Fifty times a year, five to a robot, we must join a wheel claw to its swing servo through a crossed roller ring. The part between them has to centre ring and claw on the servo's output and clamp the ring's inner race.

Heights start at the output's face, which is 22 mm across. It has a pilot of 8 mm diameter, 3.5 mm high, and M2 threads on a 16 mm circle. The inner race rests on this face; it has a 20 mm bore, is 5 mm high and 24 mm outside, where the fixed race begins. The claw's foot lies at 6.25 mm and has a 10 mm centring bore. Long M2 screws come down through the foot. The wheel carries up to 90 N, 47 mm to the side of the axis and 22 mm along the line from it, and can pull 60 N either way along the line, 243 mm up.

Three diameters must run true to one another, which makes this a turned part; 6061-T6 is strong enough and light. The ring's seat and the bore are cut in one chucking.

The 8 mm bore sits on the output's pilot. A 19.99 mm neck fits the ring, and a 9.96 mm spigot, 1.5 mm high, centres the claw's foot.

The neck is 4.9 mm long and the race 5 mm high. The spool therefore hangs 0.1 mm clear of the output, and the screws' whole pull goes through its shoulder into the race. Without that gap the race could stay loose, and the tilt would rock it: 90 N × 47 mm = 4.2 N m sideways, and 60 N × 243 mm + 90 N × 22 mm = 16.6 N m along the line. The shoulder is 22.5 mm across, so it grips the inner race and stays off the fixed one.

Four 2.2 mm holes pass the M2 screws. They leave only 0.9 mm of wall at the neck, but this hangs free below the shoulder, so clamping does not load it.

CAD program (OpenSCAD, mm):

```openscad
/*
Swing spool. It centres ring and foot bracket on the horn's pilot, and its shoulder clamps the inner ring.

z = 0 is the neck's end, 0.1 mm above the face of the horn, which is the servo's output.
S_HORN, ROLLER_TOP, FOOT_Z and SPOOL_Z are heights from the servo's middle plane.
*/

$fn = 96;
eps = 0.01;

CLEAR = 2.2;
PILOT_PLAY = 0.04;
S_HORN = 20.75;
S_CIRCLE = 16;
S_PILOT = 8;
ROLLER_BORE = 20;
ROLLER_WIDE = 5;
ROLLER_TOP = S_HORN + ROLLER_WIDE;
FOOT_Z = 27;  // the foot bracket is raised to clear the ring and its housing
SPOOL_NECK = ROLLER_BORE - 0.01;
SPOOL_Z = S_HORN + 0.1;
SPOOL_D = 22.5;
SPIGOT_D = 10;
SPIGOT_H = 1.5;
LEAD_IN = 0.3;

SPOOL_H = FOOT_Z - SPOOL_Z;
SPOOL_SHOULDER = ROLLER_TOP - SPOOL_Z;
SPIGOT = SPIGOT_D - PILOT_PLAY;

// (diameter, z) corners
SPOOL_BELOW = [
    [SPOOL_NECK - 2 * LEAD_IN, 0],
    [SPOOL_NECK, LEAD_IN],
    [SPOOL_NECK, SPOOL_SHOULDER],
    [SPOOL_D, SPOOL_SHOULDER],
    [SPOOL_D, SPOOL_H]
];
SPOOL_ABOVE = [
    [SPIGOT, SPOOL_H],
    [SPIGOT, SPOOL_H + SPIGOT_H - LEAD_IN],
    [SPIGOT - 2 * LEAD_IN, SPOOL_H + SPIGOT_H]
];
PILOT_BORE = [
    [S_PILOT, SPOOL_H + SPIGOT_H],
    [S_PILOT, LEAD_IN],
    [S_PILOT + 2 * LEAD_IN, 0]
];

function radii(outline) = [for (p = outline) [p[0] / 2, p[1]]];

module holes(circle_d, count, d, depth) {
    for (k = [0 : count - 1])
        rotate([0, 0, 360 * k / count])
            translate([circle_d / 2, 0, -eps])
                cylinder(d = d, h = depth + 2 * eps);
}

// A body of revolution about z, from (radius, z) corners.
module turned(profile) {
    rotate_extrude()
        polygon(profile);
}

difference() {
    turned(radii(concat(SPOOL_BELOW, SPOOL_ABOVE, PILOT_BORE)));
    holes(S_CIRCLE, 4, CLEAR, SPOOL_H);
}
```
